The turning shell of an outrunner motor, between its magnets and its propeller. Heights are in mm above the motor's mounting face.
- Magnets: fourteen, each 3 wide, 4.5 high and 0.8 thick, evenly spaced against the 17 bore of a steel ring 18.4 across and 5.4 high that starts at 3.4. Ring and magnets are bonded in, and each magnet's top belongs at 9.3.
- Shaft: 2.01 across, with a collar whose top is at 10.
- Windings reach up to 9.5 at a radius of 6.6, and need cooling air.
- Propeller: sits at 12.4 on a hub 9.6 across. Two M2 screws, 5 apart across the axis, reach 2 below that seat.
- Torque 0.037 N m, thrust 5 N, 36,000 rpm.
- 8,000 a year.

At 36,000 rpm everything has to run true, so I turn the bell in one piece from 7075-T6 bar, then mill the vents and magnet pockets.

The 18.42 mm bore takes the steel ring up to a step at 8.8 mm. Fourteen pockets, 3.1 mm wide and 0.5 mm deep, are cut into that step. Each magnet stands in one while the adhesive sets, which fixes both spacing and height.

The ceiling is at 10 mm, 0.5 mm above the windings, and the shaft's collar stops against it. The 2 mm bore is 0.01 mm tight on the shaft and runs straight for 2.25 mm, above a 0.15 mm lead-in. The full 2.4 mm is tapped for the propeller screws, which use 2 mm and can't reach the coils.

Six spokes, 1.1 mm wide, leave three wide and three narrow vents over the windings. They carry little: 0.037 N m at 4.5 mm radius is 8 N between them. The outside bulges to 21 mm round the ring.

The model, in build123d:

```python
"""Rotor bell."""

import math
from build123d import *

M2 = 2
WINDOW_R = 0.8
TUBE_H = 9.7
EDGE = 0.15
POLES = 14
POCKET_W, POCKET_DEPTH, POCKET_OUT, POCKET_R = 3.1, 0.5, 9.15, 0.78  # the bell's comb sets the pitch and the height of the magnets
RING_D, RING_H, RING_PLAY = 18.4, 5.4, 0.02
RIM_D, RIM_Z, BELL_D, BELLY_Z, CROWN_D, CROWN_Z = 19.5, 3.4, 21, 6.6, 16.6, 11.2
SEAT_D, SEAT_Z, SEAT_STEP, HOLLOW_D = 8, 12.4, 0.6, 16
COLLAR_T = 0.3
CEILING_Z, STEP_Z = TUBE_H + COLLAR_T, RIM_Z + RING_H
VENT_IN, VENT_OUT, SPOKE_W, SPOKE_PAIR = 4.5, 7.8, 1.1, 50  # three pairs of spokes, SPOKE_PAIR degrees apart
SHAFT_D = 2
PROP_SCREWS, PROP_SCREW_ANGLE = 5, -30  # standard T mount: two M2 screws, and a shaft that narrows to 1.5 above the seat


def polar(radius, angle):
    return Vector(radius * math.cos(math.radians(angle)), radius * math.sin(math.radians(angle)))


def rounded(corners, radius=WINDOW_R):
    """A polygon with rounded corners; a third number in a corner is its own radius."""
    with BuildSketch(mode=Mode.PRIVATE) as shape:
        area = sum(a[0] * b[1] - a[1] * b[0] for a, b in zip(corners, corners[1:] + corners[:1]))
        Polygon(*[c[:2] for c in (corners if area > 0 else corners[::-1])], align=None)
        for x, y, *own in corners:
            if r := own[0] if own else radius:
                fillet(shape.vertices().sort_by_distance((x, y, 0))[0], r)
    return shape.face()


def vents():
    with BuildSketch(mode=Mode.PRIVATE) as plan:
        Circle(VENT_OUT)
        Circle(VENT_IN, mode=Mode.SUBTRACT)
        for side in (1, -1):
            with PolarLocations(VENT_OUT, 3, side * SPOKE_PAIR / 2):
                Rectangle(2 * VENT_OUT, SPOKE_W, mode=Mode.SUBTRACT)
        fillet(plan.vertices(), WINDOW_R)
    return plan.sketch


PROP_HOLES = [polar(side * PROP_SCREWS / 2, PROP_SCREW_ANGLE) for side in (1, -1)]
BELL_ARC = [(RIM_D / 2, RIM_Z), (BELL_D / 2, BELLY_Z), (CROWN_D / 2, CROWN_Z)]


def magnet_pocket():
    """One gap of the comb, on the +x axis; it opens into the hollow of the bell."""
    return rounded([(POCKET_OUT - 1.1 * POCKET_W, -POCKET_W / 2), (POCKET_OUT, -POCKET_W / 2), (POCKET_OUT, POCKET_W / 2), (POCKET_OUT - 1.1 * POCKET_W, POCKET_W / 2)], POCKET_R)


bore = (RING_D + RING_PLAY) / 2
with BuildPart() as bell:
    with BuildSketch(Plane.XZ):
        with BuildLine():
            ThreePointArc(*BELL_ARC)
            Polyline(BELL_ARC[2], (SEAT_D / 2, SEAT_Z - SEAT_STEP), (SEAT_D / 2, SEAT_Z), (SHAFT_D / 2, SEAT_Z), (SHAFT_D / 2, CEILING_Z + EDGE), (SHAFT_D / 2 + EDGE, CEILING_Z),
                     (HOLLOW_D / 2, CEILING_Z), (HOLLOW_D / 2, STEP_Z), (bore, STEP_Z), (bore, RIM_Z + EDGE), (bore + EDGE, RIM_Z), BELL_ARC[0])
        make_face()
    revolve(axis=Axis.Z)
    extrude(vents(), SEAT_Z, mode=Mode.SUBTRACT)
    with BuildSketch(Plane.XY.offset(STEP_Z)):
        pocket = magnet_pocket()
        with PolarLocations(0, POLES):
            add(pocket)
    extrude(amount=POCKET_DEPTH, mode=Mode.SUBTRACT)
    with Locations(*PROP_HOLES):
        Hole(M2 / 2, 2 * SEAT_Z)

result = bell.part
```
